One foot pedal locks two castors of a rolling plinth. This part carries the pedal's turn to both of them. Datum: midway between the castors, on the common axis.
- Castor cams at 375 mm to each side, 12 mm wide, each with a hexagon socket 10.05 mm across flats.
- Pedal: its hexagon socket, 10.3 mm across flats and 22 mm deep, begins 457 mm from the datum. An M5 screw comes through the socket's 6 mm floor and must hold the pedal on.
- The way in is endwise, through a 16 mm hole in the plinth's skirt.
- A foot presses 200 N, 70 mm off the axis: 14 N m. The middle of the pedal's tread is 480 mm from the datum.
- Wet floor cleaning nearby; 60 a year.

Cams and pedal all have hexagon sockets, so the stock itself is the part: 10 mm hexagon bar in cold-drawn mild steel, sawn to 869 mm, tapped M5 at both ends and zinc-plated. No flats or keys have to be cut.

At the pedal end it reaches 479 mm from the datum, right to the socket's floor, so the screw clamps the pedal against the bar's end. The thread is 12 mm deep. At the other end it stands 9 mm past the far cam, which allows for castors that sit a little out of place.

The cams' sockets are open right through, so they don't hold the bar endwise: with a plain far end, a pull of 21 mm on the pedal frees the far castor, which then no longer locks. The far end therefore has an M5 thread too, 12 mm deep, for an M5 x 12 screw with a 20 mm washer. They go in through a 22 mm hole in the skirt there, in line with the bar and closed by a plug; the skirt's designer is asked for both. The bar can come out 9 mm at most, and stays in both cams.

The foot twists the bar and bends it. The full 14 N m on a 10 mm hexagon gives 14,000/188 = 74 MPa of shear, about half of what the steel bears. Bending is worse: the foot presses 105 mm beyond the near cam, which gives 200 x 105/120 = 175 MPa. Together they make √(175² + 3 x 74²) = 217 MPa. Plain S235 yields at 235 and would have only 8% to spare, so the bar must be ordered cold-drawn, with a yield of at least 300 MPa. The far castor gets half the torque through 750 mm of bar and lags the near one by 7,000 x 750/(80,000 x 1,154) = 0.057 rad, or 3.3°. The castors must lock with that difference.

The model, in CadQuery:

```python
"""Brake rod."""

import math
import cadquery as cq

PLINTH_Y = 910
CASTOR_Y = 375
PITCH = {3: 0.5, 4: 0.7, 5: 0.8, 6: 1, 8: 1.25, 10: 1.5, 12: 1.75, 16: 2, 20: 2.5}


def tap(d, depth):
    """Blind threads, with the core hole and its point below them."""
    core, floor = round(d - PITCH[d], 1) / 2, depth + 3 * PITCH[d]
    return (
        cq.Workplane("XZ")
        .polyline([(0, 0), (d / 2, 0), (d / 2, depth), (core, depth), (core, floor), (0, floor + 0.6 * core)])
        .close()
        .revolve(360, (0, 0, 0), (0, 1, 0))
    )


def hexagon(flats, z0, z1):
    return cq.Workplane("XY", origin=(0, 0, z0)).polygon(6, flats / math.cos(math.pi / 6)).extrude(z1 - z0)


PEDAL_Y = -PLINTH_Y / 2 - 2


def make_brake_rod():
    thread = tap(5, 12)
    return (
        hexagon(10, -CASTOR_Y - 15, 22 - PEDAL_Y)
        .cut(thread.rotate((0, 0, 0), (1, 0, 0), 180).translate((0, 0, 22 - PEDAL_Y)))
        .cut(thread.translate((0, 0, -CASTOR_Y - 15)))  # a screw and washer here keep the bar in both cams
    )


result = make_brake_rod()
```
